- Closes a toy aircraft's battery for good, locks it in its bay, and keeps it from going in upside down.
- Datum: x from the centre line, y rearward from the bay's front stop, z up from the lower rails' tops.
- Case: PP, 22.2 mm wide, rim at z = 8.95, walls 0.75, with a step 0.2 wide and 0.3 deep inside the rim. Its tail end reaches y = 55.6 and is cut down 2.1 below the rim.
- Bay: lower rails at x = ±6; upper rails at x = ±10.25, undersides at z = 9.9.
- Tail wall: inner face at y = 49.8, with a notch 19.4 wide whose top edge is at z = 11.05.
- Cell: front at y = 5.3. A socket 4.4 wide sits in the case's front wall, between flanges 5.3 wide that reach up to the rim. Its leads, 1.3 thick, run to the cell at z = 6.5.
- One thumb frees it; it must hold in a 1 m fall.
- 200,000 a year.

Lid, latch and key are one PP moulding, since PP bends often without cracking and welds to the case. A tongue 0.7 mm thick and 0.9 deep runs round the nose and along the sides. It overlaps the case's wall by 0.2 mm, and that overlap melts in the ultrasonic weld. A gap at the front passes the socket.

The plate is 0.75 mm, but the latch is 1.9 mm thick, 14.8 wide and about 18 long. Its barb bites at least 0.8 mm behind the tail wall, and has a square back, so pulling can't free it. With a rigid root the thumb would need about 10 N. The thick band that it springs from gives too, and I expect 3 to 4 N, to be tested. A ridge at the end takes the thumb.

A key rib stands at x = 6. With the pack turned over, it meets a lower rail. A small tab shields the cell from the socket.

CAD program (build123d, mm):

```python
"""Battery lid. With the key rib and the latch: a tongue, the thumb ridge that presses it down, and its barb, whose square back no pull can cam out.
Here y = 0 lies 1.3 behind the bay's front stop, and z = 0 lies 11.1 below the lower rails' tops."""

from build123d import *

SKIN = 0.8
PACK_WALL = 0.75
RIB_DRAFT = 0.6
TAIL_Y = 49.5
TAIL_R = 28.0
CELL_Y = 4.0
CELL_PLAY = 0.3
PACK_HALF = 11.1
PACK_Y = -1.2
PACK_TOP = 20.8
PACK_PLAY = 0.2
NOSE_R = 3.0
PACK_RIM = PACK_TOP - PACK_WALL
WELD_SHEAR = 0.2
TONGUE_T, TONGUE_H, TONGUE_GAP, TONGUE_END_Y = 0.7, 0.9, 6.4, 44.5
GRIP_HALF = 8.6
GRIP_REACH = 5.0
LATCH_W = 14.8
LATCH_T = 1.9
LATCH_ROOT_Y = 36.0
LATCH_BITE = 0.8
BAND_HALF, BAND_L, BARB_W, KEY_W = 9.4, 11.0, 5.0, 1.0  # the band across the lid that the latch springs from; the key rib lies over a rail if the pack is turned over
RAIL_X = 6.0
CONTACT_Z = 17.6
LEAD_IN = 0.45


def drafted(face, z0, z1, draft=RIB_DRAFT):
    """A face of the XY plane, drawn from z0 to z1 and narrowing on its way."""
    solid = Solid.extrude_taper(face if face.normal_at().Z > 0 else -face, Vector(0, 0, abs(z1 - z0)), draft)
    return (solid if z1 > z0 else solid.mirror(Plane.XY)).translate((0, 0, z0))


def block(x0, x1, y0, y1, z0, z1, draft=RIB_DRAFT):
    """A rib, pad or pocket that has its size at z0 and narrows toward z1."""
    return drafted(Face(Wire.make_polygon([(x0, y0), (x1, y0), (x1, y1), (x0, y1)])), z0, z1, draft)


def pack_plan(wall, half=PACK_HALF, start=PACK_Y, reach=0.0):
    """The battery seen from above: its nose is well rounded, to find the bay, and its end follows the tail."""
    with BuildSketch() as plan:
        with Locations((0, TAIL_Y - TAIL_R + reach)):
            Circle(TAIL_R - PACK_PLAY - wall)
        with Locations((0, start + wall)):
            Rectangle(2 * (half - wall), 60, align=(Align.CENTER, Align.MIN), mode=Mode.INTERSECT)
        fillet(plan.vertices().group_by(Axis.Y)[0], NOSE_R - wall)
        fillet(plan.vertices().group_by(Axis.Y)[-1], 1.3 - wall)
    return plan.face()


def grip_plan(wall):
    return pack_plan(wall, GRIP_HALF, TAIL_Y - 12, GRIP_REACH)


def weld_tongue():
    """It runs inside the pack's outline, from either side of the socket round the nose and along the sides."""
    outer = PACK_WALL - WELD_SHEAR
    inner = outer + TONGUE_T
    with BuildPart() as tongue:
        extrude(pack_plan(outer).translate((0, 0, PACK_RIM)), TONGUE_H, dir=(0, 0, -1))
        chamfer(tongue.faces().sort_by(Axis.Z)[0].edges(), WELD_SHEAR)
        with BuildSketch(Plane.XY.offset(PACK_RIM)):
            with Locations((0, PACK_Y + inner)):
                RectangleRounded(2 * (PACK_HALF - inner), 60, NOSE_R - inner, align=(Align.CENTER, Align.MIN))
                Rectangle(TONGUE_GAP, 2 * inner)
        extrude(amount=-TONGUE_H, mode=Mode.SUBTRACT)
        split(bisect_by=Plane((0, TONGUE_END_Y, 0), z_dir=(0, -1, 0)))
    return tongue.part


high, catch, band, end = PACK_RIM + LATCH_T, TAIL_Y - SKIN - 0.55, LATCH_ROOT_Y - BAND_L, TAIL_Y + GRIP_REACH - PACK_PLAY
crest = high + 1.5 * PACK_PLAY + LATCH_BITE
with BuildPart() as lid:
    extrude(pack_plan(0).translate((0, 0, PACK_RIM)), PACK_WALL, dir=(0, 0, 1))
    split(bisect_by=Plane((0, PACK_Y + LEAD_IN, PACK_TOP), z_dir=(0, -1, 1)), keep=Keep.BOTTOM)
    with BuildSketch(Plane.XY.offset(PACK_RIM)):
        with Locations((0, LATCH_ROOT_Y)):
            RectangleRounded(LATCH_W + 2, 30, 0.45, align=(Align.CENTER, Align.MIN))
    extrude(amount=PACK_WALL, mode=Mode.SUBTRACT)
    with BuildSketch(Plane.XY.offset(PACK_RIM)):
        add(grip_plan(0))
        with Locations((0, end)):
            Rectangle(LATCH_W, end - LATCH_ROOT_Y, align=(Align.CENTER, Align.MAX), mode=Mode.INTERSECT)
        with Locations((0, LATCH_ROOT_Y)):
            Rectangle(LATCH_W, 10, align=(Align.CENTER, Align.MIN))
    extrude(amount=LATCH_T)
    with BuildSketch(Plane.YZ):
        Polygon((band, PACK_TOP), (LATCH_ROOT_Y, PACK_TOP), (LATCH_ROOT_Y, high), (band + 3, high), align=None)
    extrude(amount=BAND_HALF, both=True)
    with BuildSketch(Plane.YZ):
        Polygon((catch - 3, high), (catch, high), (catch, crest), (catch - 0.4, crest), align=None)
    extrude(amount=BARB_W / 2, both=True)
    add(block(1.5 - LATCH_W / 2, LATCH_W / 2 - 1.5, end - 2, end - 0.8, high, high + 0.8, 10))
    add(block(RAIL_X - KEY_W / 2, RAIL_X + KEY_W / 2, PACK_Y + 0.5, LATCH_ROOT_Y - 1, PACK_TOP, high, 3))
    add(block(-3.5, 3.5, CELL_Y - CELL_PLAY - PACK_WALL, CELL_Y - CELL_PLAY, PACK_RIM, CONTACT_Z + 0.8, 1))  # shields the cell from the socket, over the leads
    add(weld_tongue())

result = lid.part
```
